Two service windows in the flat rear wall of a palletizer's column, each 130 mm wide and 400 high, must be closed against settling dust and against hands, because a counterweight runs behind them. Round each window the wall has six M5 threads, at ±82 mm across and at 0 and ±210 mm in height from the window's middle. The covers come off for work on the lift belt. They carry no load, and the flat of the wall is 310 mm wide; 200 covers are needed a year.

Nothing loads the cover but a hand, so a flat plate of 2 mm S235 is enough. It is laser cut with its holes and painted.

At 190 x 460 mm it overlaps the window by 30 mm all round. That covers the screws and leaves 10 mm of plate outside their holes at the sides and 17 mm at the ends. The middle pair of screws keeps the long edges on the wall.

The holes are 5.5 mm, so the six threads need not match exactly. Corners are rounded 6 mm and the outer edge is broken, since the cover is handled at each belt service. It has no gasket: it keeps out settling dust, not a jet of water.

The part in build123d (millimetres):

```python
"""Column cover."""

from build123d import *

def row(pitch, count):
    return [(k - (count - 1) / 2) * pitch for k in range(count)]


CLEAR = {3: 3.4, 4: 4.5, 5: 5.5, 6: 6.6, 8: 9, 10: 11, 12: 13.5, 16: 17.5}
COVER_T = 2
DOOR_SIZE = (190, 460)
DOOR_HOLES = [(x, y) for x in (-82, 82) for y in row(210, 3)]
size = DOOR_SIZE
holes = DOOR_HOLES

with BuildPart() as cover:
    with BuildSketch():
        RectangleRounded(*size, 6)
    extrude(amount=COVER_T)
    with Locations(*holes):
        Hole(CLEAR[5] / 2)

result = cover.part
```
